An unmanned aircraft's electronics hang in its belly, over a door. Design what carries them.

From the midpoint of the front pair of fixing posts, in mm aft:

- Posts for 2.9 mm screws, 28 either side of centre, at 0 and 210. They end above the carrier, which is screwed up to them.
- Servo power board, 66 × 100, centred at 112, with M3 holes 58 apart across and 92 along.
- Autopilot, 38 square, centred at 186, with M3 threads on a 30.5 square. It is screwed from above.
- Two radios, 28 × 48 and 30 × 30, side by side at 32, held by foam tape.
- All sockets face the door.
- The loaded carrier goes in through an opening 74 wide, from −10 to 220.

The whole load is about 0.1 kg, at up to 4 g. Forty are needed a year.

With 4 N to carry, stiffness in handling matters more than strength. A flat 3 mm birch plywood sheet is enough, and the laser cuts outline and holes together.

It measures 70 × 224 mm with 4 mm corners. That leaves 2 mm at each side and 3 mm at each end of the door opening, so the tray can be loaded and tested on the bench and then lifted straight in.

Its underside is the mounting face, which turns every socket toward the door. The M3 holes are 3.4 mm and those for the post screws 3.2 mm.

Behind the board a 48 × 84 mm window takes out weight. Its 8 mm corners keep wood round the four board screws. There is also a 22 mm hole behind the autopilot. The front stays solid, because the radios' tape needs a full face.

CAD program (CadQuery, mm):

```python
"""Avionics tray. y points aft and is 0 at 124 mm behind the front posts; z points up from the underside."""

import cadquery as cq

TRAY = 3
AVIONICS_Y, AVIONICS_WIDE = (-131, 93), 70
AVIONICS_POSTS = [(x, y) for x in (-28, 28) for y in (-124, 86)]
BOARD_Y = -12
BOARD_HOLES = [(x, y) for x in (-29, 29) for y in (-46, 46)]
AUTOPILOT_Y = 62
AUTOPILOT_HOLES = 30.5
CLEAR = {2.2: 2.5, 2.9: 3.2, 3: 3.4, 4: 4.5}
AUTOPILOT_SCREWS = [(x * AUTOPILOT_HOLES / 2, y * AUTOPILOT_HOLES / 2) for x in (-1, 1) for y in (-1, 1)]

front, back = AVIONICS_Y
window = (
    cq.Workplane("XY", origin=(0, BOARD_Y, 0))
    .rect(48, 84)
    .extrude(TRAY)
    .edges("|Z")
    .fillet(8)
)
tray = (
    cq.Workplane("XY", origin=(0, (front + back) / 2, 0))
    .rect(AVIONICS_WIDE, back - front)
    .extrude(TRAY)
    .edges("|Z")
    .fillet(4)
    .cut(window)
    .faces(">Z")
    .workplane(origin=(0, BOARD_Y, TRAY))
    .pushPoints(BOARD_HOLES)
    .hole(CLEAR[3])
    .faces(">Z")
    .workplane(origin=(0, AUTOPILOT_Y, TRAY))
    .hole(22)
    .faces(">Z")
    .workplane(origin=(0, AUTOPILOT_Y, TRAY))
    .pushPoints(AUTOPILOT_SCREWS)
    .hole(CLEAR[3])
    .faces(">Z")
    .workplane(origin=(0, 0, TRAY))
    .pushPoints(AVIONICS_POSTS)
    .hole(CLEAR[2.9])
)

result = tray
```
